A satellite catches its target with a disc, 178 mm across, that can give way by 6 mm on springs. Three steel posts guide the disc, and each slides in one of these pieces. The posts are standard shoulder screws with an 8 mm shank; their length may be chosen from 50 to 100 mm. Each is screwed into the disc 7.5 mm ahead of an 18 mm plate when the disc is fully forward, and its 13 mm head, behind the plate, is then the stop. The plate has a reamed 12 mm hole, 9.5 mm deep from behind; the rest of its thickness is a pocket for the spring. A touch at the disc's very rim must not jam it. When the target is pushed off, each post head pulls forward with up to 280 N. It runs dry in vacuum. Six are made a year.

Jamming decides the length. A push at the rim acts 89 mm off centre, and a guide of length L stays free up to a friction of L / (2 × 89). A bush only as long as its 9.5 mm hole would lock at 0.05. I choose 80 mm posts, which leave 80 − 18 − 7.5 = 54.5 mm behind the plate, and let the bush fill all of it. With its seat it is 64 mm long and stays free up to 0.36. Dry bronze on steel reaches about 0.35 in air and can go higher in vacuum, so on bare posts a touch at the rim could jam the disc. I therefore order the posts with a bonded film of molybdenum disulphide on their shanks, about 0.01 mm thick, which keeps the friction below about 0.2. It takes up 0.02 mm of the bore's 0.1 mm of play. A touch at the rim is still to be tested.

The tail is 16 mm across against a 12.05 mm press seat. The shoulder between them passes the post head's 280 N into the plate, so the press fit carries none of it. The tail's end face is the stop.

Phosphor bronze runs on a steel post without oil, which would be lost in vacuum. The bore is 8.1 mm, for an easy slide. Bore and seat are turned in one chucking, so that the three posts stay parallel.

CAD program (build123d, mm):

```python
"""Cushion bush."""

from functools import cache
from math import dist
from build123d import *

DOWN = (Align.CENTER, Align.CENTER, Align.MAX)
PITCH = {3: 0.5, 4: 0.7, 5: 0.8, 6: 1, 8: 1.25, 10: 1.5}


def pitch_of(holes):
    return holes.fine or PITCH[holes.d]


CUSHION = 6
HEAD_T = 18
POST_SHANK = 8
DISC_SEAT = 1.5
HEAD_SEAT = 8.5
SHOULDER_L = 80
POST_SEAT = 12
POST_BUSH_H = SHOULDER_L - HEAD_T - CUSHION - DISC_SEAT  # with a dry film on the post, long enough for a touch at the disc's rim not to cock it
POST_BUSH = [
    (POST_SHANK / 2 + 0.05, HEAD_SEAT - HEAD_T, 0.3), (POST_SEAT / 2 + 0.025, HEAD_SEAT - HEAD_T, 0.5), (POST_SEAT / 2 + 0.025, 0),
    (8, 0), (8, POST_BUSH_H, 0.5), (POST_SHANK / 2 + 0.05, POST_BUSH_H, 0.3),
]


def chamfered(profile):
    """The corners of a lathe profile; a third number chamfers that corner."""
    points = []
    for before, (r, z, *size), after in zip(profile[-1:] + profile[:-1], profile, profile[1:] + profile[:1]):
        for other in (before, after) if size else (None,):
            f = size[0] / dist((r, z), other[:2]) if size else 0
            points.append((r + f * (other[0] - r), z + f * (other[1] - z)) if size else (r, z))
    return points


def turn(profile, mode=Mode.ADD):
    with BuildSketch(Plane.XZ) as section:
        Polygon(*chamfered(profile), align=None)
    revolve(section.sketch, Axis.Z, mode=mode)


def drill(*sets):
    """Threads stand at their major diameter."""
    for holes in sets:
        with Locations(*holes.places):
            Cylinder((holes.d - (pitch_of(holes) if holes.thread else 0)) / 2, holes.depth, align=DOWN, mode=Mode.SUBTRACT)
            if holes.thread:
                Cylinder(holes.d / 2, holes.thread, align=DOWN, mode=Mode.SUBTRACT)
            if holes.sink:
                Cone(0, holes.sink / 2, holes.sink / 2, align=DOWN, mode=Mode.SUBTRACT)


def turned(profile, *holes):
    with BuildPart() as piece:
        turn(profile)
        drill(*holes)
    return piece.part


@cache
def make_cushion_bush():
    return turned(POST_BUSH)


result = make_cushion_bush()
```
